Where a radiator's plastic tank hangs in its steel frame, a part must fill the space round each bolt sleeve and keep rattle and shock out of the plastic. One goes into each end of a boss 68.7 mm long and 21.3 in diameter at its faces. Counted from the boss's end face, the bore is 16.3 mm wide at the mouth and 15.8 at 13 mm deep; some bores are 5 mm taller than wide, and there the part must slide. The sleeve is 13 mm in diameter and 73.5 long. Steel flanges 73.9 apart are pushed on sideways over both parts, then drawn up to the sleeve's ends. Each part carries about 155 N in a 5 g shock, at -40 to +110 °C. The yearly number is 240,000.

EPDM at 70 Shore A stands the heat and weather, and is firm enough for 155 N on a short plug. The bush is compression-moulded in two plates that part under its rim.

The plug is 16.7 in diameter at the face and tapers with the bore, so it is pressed by 0.4 mm along its whole 13 mm. Its 12.8 bore grips the 13 mm sleeve. Together these take up the play.

The rim is 21 wide, just inside the boss's face, and 3 high. The sleeve leaves (73.5 - 68.7)/2 = 2.4 mm for it, so the flange squeezes it by a fifth and the tank has no play front to rear.

Free, two rims and the boss measure 74.7, which is more than the flanges' opening. A 1 mm bevel on the rim lets the flange ride up and press the rubber down as it slides on. A 0.5 chamfer leads the plug into the bore.

The part in CadQuery (millimetres):

```python
"""Bush. Holds a sleeve in a boss without play. Its rim lies on the boss at z = 0, and is bevelled for the channel to slide on."""

import math
import cadquery as cq

BORE_DRAFT = 1.1
BUSH_D, BUSH_L, BUSH_BORE, BUSH_RIM, BUSH_RIM_H = 16.7, 13, 12.8, 21, 3  # 70 Shore A, drawn free: its rim is squeezed by a fifth


def tan(degrees):
    return math.tan(math.radians(degrees))


bore, tip = BUSH_BORE / 2, BUSH_D / 2 - BUSH_L * tan(BORE_DRAFT)
bush = (
    cq.Workplane("XZ")
    .polyline([(bore, -BUSH_L), (tip, -BUSH_L), (BUSH_D / 2, 0), (BUSH_RIM / 2, 0), (BUSH_RIM / 2, BUSH_RIM_H), (bore, BUSH_RIM_H)])
    .close()
    .revolve(360, (0, 0, 0), (0, 1, 0))
)
bush = bush.faces(">Z").edges(cq.selectors.RadiusNthSelector(-1)).chamfer(1)
bush = bush.faces("<Z").edges().chamfer(0.5)

result = bush
```
